This is one side of a floor-level pallet conveyor section, and sections follow each other every 1,414.5 mm. It carries the ends of nine rollers at 157.16 pitch, placed evenly about its middle. Their sprung axles are 20 in diameter and lie 55.9 above the floor; the rollers' tops are at 100.3. Each axle end brings about 720 N from a full pallet. Sprockets and a drive chain run 12 to 20 inside the side and must be covered from above. Two plastic strips guide the chain, each held by five M5 screws at 300 pitch, 34.9 above and below the axles. The side stands on foot plates 6.35 thick, up to 1,100 apart. 96 a year.

One folded sheet can be beam, bearing plate and chain cover together. It is 3.04 mm mild steel with a sole of 40, an upright web and a cover of 100 that reaches well past the chain. The cover's top is at 112, so its underside clears the rollers by 8.6.

Between two feet the rollers bring about 5 kN, which bends the side with 5 x 1.1 / 8 = 0.69 kN m. The section's 19 cm³ keep that to 36 MPa. Each axle presses on its hole with 720 / (20 x 3.04) = 12 MPa.

Axle holes are 20.3 and laser-cut. The screw holes for the chain guides are drilled after folding, as the lower row lies only 5 from the bend and would be pulled out of shape. The length of 1,413.5 leaves 1 mm between sections.

The part in CadQuery (millimetres):

```python
"""Conveyor side."""

import cadquery as cq

T3 = 3.04
T6 = 6.35
T16 = 15.88
BEND_R = {T3: 4}
CLEAR = {5: 5.5}  # ISO 273, medium
EDGE_BREAK = 0.3  # on long cut edges that lie open
LINE_TOP = 112
LINE_COVER = 100
LINE_SOLE = 40
LINK_PITCH = 9.525  # roller chain ISO 606 06B; both runs mesh with every sprocket, so rollers stand a number of half links apart
ROLLER_PITCH = 16.5 * LINK_PITCH
ROLLER_COUNT = 9
AXLE_HOLE = 20.3
SECTION_L = ROLLER_PITCH * ROLLER_COUNT
LANE_H = 80
ROLLER_Z = T16 + LANE_H / 2
SPROCKET_D = 44
DRIVE_CHAIN_T = 6
CHAIN_GUIDE, CHAIN_GUIDE_PITCH = (12.7, 22.225), 300  # strips that keep both runs of a chain in the sprockets
CHAIN_GUIDE_AT = SPROCKET_D / 2 + DRIVE_CHAIN_T + 0.5 + CHAIN_GUIDE[0] / 2
CHAIN_GUIDE_L = {"Chain guide": 1390}


def row(count, pitch):
    return [(k - (count - 1) / 2) * pitch for k in range(count)]


def rail_screws(length, pitch):
    return row(int((length - 30) // pitch) + 1, pitch)


def guide_screws(piece, middle=0):
    """Along a conveyor's side, and up from its axles."""
    return [(middle + x, y) for x in rail_screws(CHAIN_GUIDE_L[piece], CHAIN_GUIDE_PITCH) for y in (-CHAIN_GUIDE_AT, CHAIN_GUIDE_AT)]


inner = BEND_R[T3]
outer = inner + T3

# Along y about its middle; the web's outer face is x = 0 and the flanges point to -x.
sheet = (
    cq.Workplane("XZ")
    .moveTo(-LINE_SOLE, T6)
    .lineTo(-outer, T6)
    .tangentArcPoint((outer, outer))
    .lineTo(0, LINE_TOP - outer)
    .tangentArcPoint((-outer, outer))
    .lineTo(-LINE_COVER, LINE_TOP)
    .lineTo(-LINE_COVER, LINE_TOP - T3)
    .lineTo(-outer, LINE_TOP - T3)
    .tangentArcPoint((inner, -inner))
    .lineTo(-T3, T6 + outer)
    .tangentArcPoint((-inner, -inner))
    .lineTo(-LINE_SOLE, T6 + T3)
    .close()
    .extrude(SECTION_L / 2 - 0.5, both=True)
)

# The outline of both ends and the long edges of both flange tips, but not the edges across the sheet
sheet = (
    sheet.edges()
    .filter(lambda e: abs(e.Length() - T3) > 0.001 and (abs(e.Center().y) > 1 or e.Center().x < 1 - LINE_SOLE))
    .chamfer(EDGE_BREAK)
)

axles = (
    cq.Workplane("YZ")
    .pushPoints([(y, ROLLER_Z) for y in row(ROLLER_COUNT, ROLLER_PITCH)])
    .circle(AXLE_HOLE / 2)
    .extrude(-T3)
)
screws = (
    cq.Workplane("YZ")
    .pushPoints([(y, ROLLER_Z + z) for y, z in guide_screws("Chain guide")])
    .circle(CLEAR[5] / 2)
    .extrude(-T3)
)

result = sheet.cut(axles).cut(screws)
```
